A worm reducer with its motor drives a lifting chain, and has to stand above a steel deck. Design what goes between. Datum: the point on the deck below the reducer's centre, with y along its output shaft and x toward the motor.

- The reducer's sole is 46 mm above the deck, with four 8.5 mm holes at 80 (x) by 70 (y), for M8.
- The deck has four M8 threads at 104 (x) by 140 (y).
- The chain pulls up with 1,100 N at y = -80, and the output's reaction is 67 N m about y.
- The 13 kg motor hangs with its middle at x = 235.
- The motor flange reaches 26 mm below the sole from x = 73 on. A sensor bracket stands at y = 87.
- The reducer is fixed to this piece on the bench, before both go onto the deck.
- 150 a year.

A hat section does this in one piece: a crown for the reducer, two walls, and feet for the deck screws. It is laser-cut and bent from 4 mm S235. The holes are drilled after bending, since the crown's lie only 4.5 mm from the bends and would pull out of shape.

The open underside lets the reducer's screws go in from below on the bench. The inside is 96 mm wide, so their 13 mm heads clear the bends by 2.5 mm.

The worst crown screw takes about 1,500 N from pull, tilt, torque and motor weight. With 13 mm to the wall and half the 130 mm length working, that is 1,500 x 13 / 173 = 113 MPa, half of yield. The 130 mm length stops 8 mm short of the flange, and the feet end at y = 82.

CAD program (CadQuery, mm):

```python
"""Gear seat."""

import cadquery as cq

FLAT = 4
BEND_R = 4  # inside radius on the brake
CLEAR = {3: 3.4, 4: 4.5, 5: 5.5, 6: 6.6, 8: 9, 10: 11, 12: 13}  # ISO 273 medium, but fine for M12
DECK_TOP = 120
DRIVE_Z = 250
GEAR_FOOT = 84
GEAR_BOLTS = (80, 70)
SEAT_L, SEAT_HALF, SEAT_FOOT, SEAT_SCREW = 130, 52, 30, (52, 70)
SEAT_H = DRIVE_Z - GEAR_FOOT - DECK_TOP


def make_gear_seat():
    a, b = SEAT_HALF, SEAT_HALF + SEAT_FOOT
    hat = [(-b, 0), (FLAT - a, 0), (FLAT - a, SEAT_H - FLAT), (a - FLAT, SEAT_H - FLAT), (a - FLAT, 0), (b, 0)]
    top = [(b, FLAT), (a, FLAT), (a, SEAT_H), (-a, SEAT_H), (-a, FLAT), (-b, FLAT)]

    def is_bend(edge):
        return abs(edge.Center().y) < b - 1

    def is_inside(edge):
        return FLAT / 2 < edge.Center().z < SEAT_H - FLAT / 2

    return (
        cq.Workplane("YZ")
        .polyline(hat + top)
        .close()
        .extrude(SEAT_L / 2, both=True)
        # inside, then outside of the bends
        .edges("|X")
        .filter(lambda e: is_bend(e) and is_inside(e))
        .fillet(BEND_R)
        .edges("|X")
        .filter(lambda e: is_bend(e) and not is_inside(e))
        .fillet(BEND_R + FLAT)
        # gear bolts and seat screws
        .copyWorkplane(cq.Workplane("XY"))
        .rarray(*GEAR_BOLTS, 2, 2)
        .circle(CLEAR[8] / 2)
        .cutBlind(SEAT_H)
        .copyWorkplane(cq.Workplane("XY"))
        .rarray(2 * SEAT_SCREW[0], 2 * SEAT_SCREW[1], 2, 2)
        .circle(CLEAR[8] / 2)
        .cutBlind(SEAT_H)
    )


result = make_gear_seat()
```
